In the wrist of an industrial robot, a ball bearing locates a gear shaft inside a hollow neck. A part is needed that passes the shaft's rearward thrust from the bearing's outer ring to the reducer behind it.

Measured forward from the end face of the reducer's pilot:
- The pilot's end is a flat ring, 56 inside and 90 outside, with 0.6 mm edge breaks.
- The outer ring's rear face is at 2.48 mm when the bearing rests on its front shoulder. That face is flat from 51.6 to 61.4 diameter.
- The neck's bore around this space is 90 mm, and its floor is at 2.5 mm.
- A circlip turns with the shaft in the same space and sweeps 44.2 mm. The part is fitted over it from behind.
- The outer ring must keep 0.1 to 0.3 mm of end float, so that the neck always seats on the reducer.
- Thrust: 0.5 kN at most. Gear oil all round.
- 1,500 a year.

The thrust only has to cross a gap of about 2.5 mm between two flat rings, so a flat washer does the job. I laser cut it from 2.28 mm DC01 sheet. That leaves 2.48 − 2.28 = 0.2 mm of float, in the middle of what is allowed, with no face to machine, as long as the sheet is within 0.1 mm of its thickness. Tumbling takes off the burrs, which would otherwise use up the float.

The outside is 89.5, so the neck's 90 bore centres it within 0.25 mm and it needs no fastening. The 54 bore passes the circlip with almost 5 mm to spare all round, yet still covers most of the outer ring's face.

Bearing and pilot overlap from 57.2 to 61.4 diameter, so the thrust goes straight through the sheet and hardly bends it. That overlap is 390 mm², and 500 N on it is 1.3 MPa. Soft sheet is ample, and hardening would add nothing.

CAD program (build123d, mm):

```python
"""Bearing retainer."""

import math
from dataclasses import dataclass
from functools import cache
from build123d import *

LEAD_IN = 0.6
WAYS = {"+X": (1, 0, 0), "-X": (-1, 0, 0), "+Y": (0, 1, 0), "-Y": (0, -1, 0), "+Z": (0, 0, 1), "-Z": (0, 0, -1)}
HERE = Location()


def on(x, y, z, way):
    """A place whose z looks along way. Its x is the product's x, or y where it looks along x."""
    return Plane((x, y, z), x_dir=WAYS["+Y" if "X" in way else "+X"], z_dir=WAYS[way]).location


def up(z):
    return Pos(0, 0, z)


def polar(r, angle):
    return r * math.cos(math.radians(angle)), r * math.sin(math.radians(angle))


def circle_of(d, count, first=0):
    return tuple(polar(d / 2, first + 360 * k / count) for k in range(count))


def turn(profile, at=HERE, mode=Mode.ADD):
    """Revolves corners (radius, z) or (radius, z, fillet) about the z of a place."""
    with BuildSketch() as outline:
        Polygon(*[corner[:2] for corner in profile], align=None)
        for r, z, radius in (corner for corner in profile if len(corner) > 2):
            fillet(outline.vertices().sort_by_distance((r, z, 0))[0], radius)
    revolve(at * (Plane.XZ * outline.face()), Axis(at), mode=mode)


def sleeve(outside, bore, low, high, edge=LEAD_IN):
    """The profile of a ring or a pin with its edges broken."""
    a, b = bore / 2, outside / 2
    if not edge:
        return [(a, low), (b, low), (b, high), (a, high)]
    inner = [(a + edge, high), (a, high - edge), (a, low + edge), (a + edge, low)] if bore else [(0, high), (0, low)]
    return [(b - edge, low), (b, low + edge), (b, high - edge), (b - edge, high), *inner]


SHOULDER_OUT, SHOULDER_HIGH = 350, 675
LINK_LENGTH = 1150
FOREARM_DROP, FOREARM_LENGTH = 41, 1200
SHOULDER = Pos(SHOULDER_OUT, 0, SHOULDER_HIGH)
ELBOW = SHOULDER * up(LINK_LENGTH)
WRIST = ELBOW * Pos(FOREARM_LENGTH, 0, -FOREARM_DROP)
RING_FRONT = -308
NECK_REAR = -232


@dataclass(frozen=True)
class Reducer:
    """A cycloidal reducer: the carrier's face on z = 0, the rest along +z. spur: teeth on its two cranks, if it has a spur stage."""

    at: Location
    body: int
    length: int
    flange: int
    flange_from: int
    flange_to: int
    carrier: int
    pilot: int
    bore: int
    posts: tuple
    post: int
    spur: int = 0

    @property
    def room(self):
        """Where the discs lie."""
        return round(0.40 * self.length), round(0.72 * self.length)

    @property
    def race(self):
        return (self.body + self.carrier) // 2

    @property
    def cranks(self):
        return circle_of(INPUT_MODULE * (INPUT_TEETH + self.spur), 2) if self.spur else ()


INPUT_MODULE = 1.5
INPUT_TEETH = 18
A4 = Reducer(WRIST * on(NECK_REAR, 0, 0, "-X"), 190, 100, 244, 42, NECK_REAR - RING_FRONT, 152, 90, 56, circle_of(108, 8), 18)
THIN = 2.28
RETAINER = (54, A4.pilot - 0.5, THIN)


@cache
def ring(bore, outside, width, edge=0):
    with BuildPart() as piece:
        turn(sleeve(outside, bore, 0, width, edge))
    return piece.part


result = ring(*RETAINER)
```
